- This part carries the push from a caulk gun's drive to the disc behind the cartridge's piston. Datum: the rear cup's back face, with the gun closed up.
- Guides: 6.6 mm holes 1.5 mm ahead of the datum and 38.5 mm behind it.
- Drive: a hardened plate with a 6.3 mm hole, about 26 mm behind the datum, tilts and bites. It gives 380 N of thrust and a couple of 8.7 N m.
- Brake: a hardened lever with a 6.9 mm hole, 58 mm behind the datum, bites too. Holding 380 N, it puts a couple of 9.2 N m on this part.
- Disc: 1.5 mm thick at its hub, with a 4.1 mm hole and an M4 lock nut 5 mm high. Its pushing rim stands 7 mm ahead of its rear face and stops 228 mm ahead of the datum. Nothing may stand past the rim.
- Drawn back, the disc's rear face stops 2 mm ahead of the datum. At least 195 mm of travel is needed.
- The user pulls it back by hand, and it goes in from the rear.
- Rain, sealant; 500,000 a year.

Any point along it may be bitten, so the shank is plain round wire with no teeth or flats.

**Diameter.** The drive bites between the guides, which share its couple. The brake stands outside them, so its whole 9.2 N m bends the rod. At 6 mm that is about 430 MPa; at 5 mm it would be 750 MPa. I use C45 tempered to 35 HRC: strong, yet softer than the plates, whose edges must do the biting. It is zinc plated and oiled, because friction in the guides adds to the grip force.

**Front end.** An M4 thread 7 mm long ends level with the disc's rim. The step from 6 to 4 mm makes a shoulder that carries the thrust, so the nut only clamps. Chamfers of 0.3 mm lead the end through the plates.

**Rear end.** After 285.5 mm of straight shank the wire bends up 52° at a 15 mm radius, into a short tail to pull by. The travel comes to 219 mm.

CAD program (FreeCAD, mm):

```python
"""Rod."""

import math

import FreeCAD as App
import Part
from FreeCAD import Vector

ROD_D, ROD_SHOULDER, ROD_BEND, ROD_CHAMFER = 6, -217.5, 68, 0.3
TAIL_R, TAIL_ANGLE, TAIL_L = 15, 52, 23.5
THREAD_D = 4
THREAD_L = 7

bend = math.radians(TAIL_ANGLE)
bend_centre = Vector(ROD_BEND, TAIL_R, 0)
z_axis = Vector(0, 0, 1)

circle = Part.Circle(Vector(ROD_BEND, 0, 0), Vector(1, 0, 0), ROD_D / 2)
section = Part.Face(Part.Wire(circle.toShape()))
straight = section.extrude(Vector(ROD_SHOULDER - ROD_BEND, 0, 0))
elbow = section.revolve(bend_centre, z_axis, TAIL_ANGLE)
tail = section.rotated(bend_centre, z_axis, TAIL_ANGLE).extrude(
    Vector(TAIL_L * math.cos(bend), TAIL_L * math.sin(bend), 0)
)
shank = straight.multiFuse([elbow, tail]).removeSplitter()
end_edges = [
    edge
    for face in shank.Faces
    if isinstance(face.Surface, Part.Plane)
    for edge in face.Edges
]
shank = shank.makeChamfer(ROD_CHAMFER, end_edges)

thread = Part.makeCylinder(
    THREAD_D / 2, THREAD_L, Vector(ROD_SHOULDER, 0, 0), Vector(-1, 0, 0)
)
tip = min(thread.Faces, key=lambda face: face.CenterOfMass.x)
thread = thread.makeChamfer(ROD_CHAMFER, tip.Edges)  # tip and shoulder lead it through the plates
rod = shank.fuse(thread).removeSplitter()

result = rod
Part.show(result)
```
